A carton gripper presses each row against a fixed aluminium jaw. This part covers the jaw's face, so that cartons neither slip nor scuff. Heights are from the jaw's lower edge, widths from its centre line.

- The jaw is flat and 1,190 mm wide.
- Rows are up to 1,050 mm long. Their tops lie 185 to 255 mm up, and their bottoms below the jaw's edge.
- Clamping force is about 1.2 kN, released and applied every cycle.
- Two air cylinders cross in front of the jaw, with their undersides 292 mm up.
- Four M6 button heads, 10.5 mm across and 3.3 mm high, sit on the jaw at ±160 and ±292 mm, 131 mm up. Cartons mustn't touch them.
- Four 13 mm holes at ±532 mm, 35 and 141 mm up, stay open.
- Dusty hall with traces of grease; 300 a year.

Grip on cardboard and traces of grease point to nitrile rubber. A flat sheet is enough, and a laser cuts it without a die, which suits 300 a year.

The sheet is 5 mm thick, so the 3.3 mm screw heads lie 1.7 mm below its face. It is glued to the jaw, and the heads sit closely in 10.6 mm holes, where they key it against sliding.

It covers the jaw's full 1,190 mm and rises 281 mm. That is 26 mm above the tallest carton and 11 mm below the cylinders.

Ten arches, 54 mm wide and 62 mm high, are cut into the lower edge. The outermost pair leaves the jaw's lower holes open, and two 54 mm holes do the same for the upper ones.

CAD program (CadQuery, mm):

```python
"""Jaw lining. z points up from a level 531 mm above the jaw's lower edge, and x = 0 is the jaw's centre line. The jaw's face lies at y = 105, and the cartons on its near side, toward -y."""

import cadquery as cq

BOTH = (1, -1)
FIXED_HALF, FIXED_FACE, FIXED_BOTTOM, LINING_T, LINING_TOP = 595, 105, -531, 5, -250
ARCH_D, ARCH_X, ARCH_Z, EYELET_Z = 54, (76, 228, 380, 456, 532), -496, -390

LINING_SCREWS = [(i * x, -400) for x in (160, 292) for i in BOTH]
ARCH_TOP = ARCH_Z + ARCH_D / 2

arches = (
    cq.Workplane("XZ", origin=(0, FIXED_FACE, 0))
    .pushPoints([(i * x, (FIXED_BOTTOM + ARCH_TOP) / 2) for x in ARCH_X for i in BOTH])
    .rect(ARCH_D, ARCH_TOP - FIXED_BOTTOM)
    .extrude(LINING_T)
    .edges("|Y")
    .edges(">Z")
    .fillet(ARCH_D / 2 - 1)
)

result = (
    cq.Workplane("XZ", origin=(0, FIXED_FACE, 0))
    .moveTo(0, (FIXED_BOTTOM + LINING_TOP) / 2)
    .rect(2 * FIXED_HALF, LINING_TOP - FIXED_BOTTOM)
    .extrude(LINING_T)
    .edges("|Y")
    .fillet(3)
    .cut(arches)
    .pushPoints([(i * ARCH_X[-1], EYELET_Z) for i in BOTH])
    .circle(ARCH_D / 2)
    .cutBlind(LINING_T)
    .pushPoints(LINING_SCREWS)
    .circle(10.6 / 2)
    .cutBlind(LINING_T)
)
```
